- Holds the proximity sensor that ends a fork lift's travel. One stands on the mast's foot; one hangs from its top member.
- Datum: the mounting face, and the plane in which the rear face of a steel flag passes.
- Sensor: 16 wide, 28 along the travel, 15 deep, 25 g. Two M3 threads in its back, 16 mm apart along the travel. Its front stands 2.5 mm behind the flag's plane.
- Its middle is 80 mm from the mounting face, and must be adjustable by 5 mm each way.
- M5 threads in the mounting face: 2 mm behind the flag's plane, 8 to each side of the sensor's middle.
- A panel closes the mast 31 mm behind the flag's plane.
- At the end of the lift's travel the flag is still 65 mm from the mounting face.
- It must not shift in years of starts and stops. 80 a year.

The sensor weighs 25 g, so stiffness and setting matter here, not strength. An L bent from 3 mm S235 does it, and the same piece serves both ends, because the sensor is 80 mm from its mounting face at each.

The upright is 30 mm wide and 102 high. Its front face stands 17.5 mm behind the flag's plane, which puts the 15 mm sensor 2.5 mm from the flag. Behind it 10.5 mm stay free for the screw heads.

One slot, 30 x 3.4, takes both M3 screws. With the screws 16 mm apart, the sensor slides 5.5 mm each way and can't turn.

The foot bends forward under the sensor and is 28 mm long, with two 5.5 mm holes, so two screws keep it square to the flag. Its end stands 7.5 mm past the flag's plane, which is safe, since the flag stops 65 mm from the mounting face. The bracket's and the sensor's screws are set with medium threadlocker, so that they don't work loose. It is cut, bent, tumbled and zinc plated.

The part in build123d (millimetres):

```python
"""Limit bracket. Stands on the mast foot or hangs from the crosspiece; its slot sets the sensor's height.

z = 0 is the mounting face. x = 0 is the upright's front face, 17.5 behind the flag's plane, and x points away from the flag.
LIMIT_X, LIMIT_Y and LIMIT_SCREW_X are places on the robot.
"""

from math import dist
from build123d import *

LIMIT_Y = -60
LIMIT_X = 157.5
LIMIT_AT = 80
LIMIT_T = 3
LIMIT_SCREW_X = 142
CLEAR = {3: 3.4, 4: 4.5, 5: 5.5, 6: 6.6, 8: 9}
UP = (0, 0, 1)
DOWN = (0, 0, -1)
FRONT = (-1, 0, 0)
ON_BASE = (Align.CENTER, Align.CENTER, Align.MIN)
CUT = Mode.SUBTRACT


def aim(point, way, x_dir=None):
    """A place whose z points along way."""
    return Location(Plane(point, x_dir or ((0, 1, 0) if abs(way[0]) > 0.9 else (1, 0, 0)), way))


def boss(points, way, d, height, mode=Mode.ADD):
    with Locations(*[aim(p, way) for p in points]):
        Cylinder(d / 2, height, align=ON_BASE, mode=mode)


def drill(points, way, d, depth):
    boss(points, way, d, depth, CUT)


def profile(points, plane=Plane.XY):
    """A closed sketch through corners (u, v) or (u, v, radius)."""
    with BuildSketch() as s:
        with BuildLine():
            Polyline(*[p[:2] for p in points], close=True)
        make_face()
        for u, v, r in (p for p in points if len(p) == 3):
            fillet(s.vertices().sort_by_distance((u, v, 0))[0], r)
    face = s.sketch.face()
    return plane * (face if face.normal_at().Z > 0 else -face)


def flange(a, b, on, to, reach, t, r):
    """A right-angle bend and its leg. The wall's outer face ends on the line a to b, heading 'on'; the leg heads 'to', and is 'reach' long outside."""
    plane = Plane(a, on, Vector(on).cross(Vector(to)))
    with BuildSketch() as s:
        with BuildLine():
            CenterArc((0, r + t), r + t, -90, 90)
            Polyline((r + t, r + t), (r + t, reach), (r, reach), (r, r + t))
            CenterArc((0, r + t), r, -90, 90)
            Line((0, t), (0, 0))
        make_face()
    extrude(plane * s.sketch, amount=dist(a, b), dir=(Vector(b) - Vector(a)).normalized())


LIMIT_HOLES = [(LIMIT_SCREW_X, LIMIT_Y + y) for y in (-8, 8)]

t = LIMIT_T
with BuildPart() as p:
    extrude(profile([(-15, 2 * t), (15, 2 * t), (15, LIMIT_AT + 22, 3), (-15, LIMIT_AT + 22, 3)], Plane.YZ), amount=t)
    flange((t, -15, 2 * t), (t, 15, 2 * t), DOWN, FRONT, 28, t, t)
    with BuildSketch(Plane.YZ):
        with Locations((0, LIMIT_AT)):
            SlotOverall(30, CLEAR[3], rotation=90)
    extrude(amount=t, mode=CUT)
    drill([(x - LIMIT_X, y - LIMIT_Y, 0) for x, y in LIMIT_HOLES], UP, CLEAR[5], t)

result = p.part
```
